- Cooling air blown under a hot plate must not reach the coated wafer on top. This part closes the gap between the plate and the fixed ring round it.
- Datum: the plate's axis and top face.
- Plate side: a seat from radius 107.8 to 111.5, 0.1 mm below the face. Six short strips clamp it out to radius 112, with twelve M3 screws at radius 108.5, every 30° from 15°.
- Ring side: clamped from radius 120 to 122 at the same height; the recess ends at 122.1.
- Free room between: 1 mm above, outward of radius 116.5; below, 1.4 mm over the plate's ledge, which ends at radius 114.5, and 2.9 mm from radius 116.
- The plate runs from 23 to 200 °C, 260 °C in a fault, and its edge moves out 0.47 mm.
- Solvent vapour; no rubbing or shed particles.
- 400 a year.

A sliding seal would rub and shed particles, so this is a diaphragm: a flat ring of 0.1 mm polyimide film, held at both edges and cemented to the plate. Polyimide stands 260 °C and solvent vapour, and film this thin bends without pushing the plate off centre. A laser cuts it, so it needs no die.

The ring is 216 mm inside and 244 mm outside, which fills both seats and leaves 8 mm free between the clamps. When the plate's edge moves out 0.47 mm, the free band bows by about √(3 x 8 x 0.47/8) = 1.2 mm. Downward there is room for that. Upward, its outer part has only 1 mm and may touch the ring lightly, which has to be tested.

The screws stand almost on the inner edge, so their twelve 3.4 mm holes open into notches. They end at radius 110.2 and leave 1.3 mm of unbroken film on the plate's seat.

CAD program (OpenSCAD, mm):

```openscad
// Rim seal. A diaphragm that closes the gap between the hot plate and the fixed ring round it: cemented on the plate's rim and clamped at both edges, it needs no preload and slides on nothing.
// The plate's top face is at z = 65, and +z points down in use.

$fn = 360;

function mid(span) = (span[0] + span[1]) / 2;
function about(centre, width) = [centre - width / 2, centre + width / 2];
function row(first, pitch, count) = [for (k = [0 : count - 1]) first + k * pitch];

PLATE_Z = [65, 71];
FILM = 0.1;
RIM_SEAL_R = [108, 122];
RIM_SEAL_Z = [PLATE_Z[0], PLATE_Z[0] + FILM];
STRIP_R = [105, 112];
STRIP_ANGLES = row(0, 60, 6);
STRIP_SPAN = 30;
PLATE_SCREW_R = mid(STRIP_R);
CLEARANCE_M3 = 3.4;

module screw_holes() {
    for (angle = STRIP_ANGLES, end = about(angle, STRIP_SPAN))
        rotate(end)
            translate([PLATE_SCREW_R, 0])
                circle(d = CLEARANCE_M3);
}

translate([0, 0, RIM_SEAL_Z[0]])
    linear_extrude(height = FILM)
        difference() {
            circle(r = RIM_SEAL_R[1]);
            circle(r = RIM_SEAL_R[0]);
            screw_holes();
        }
```
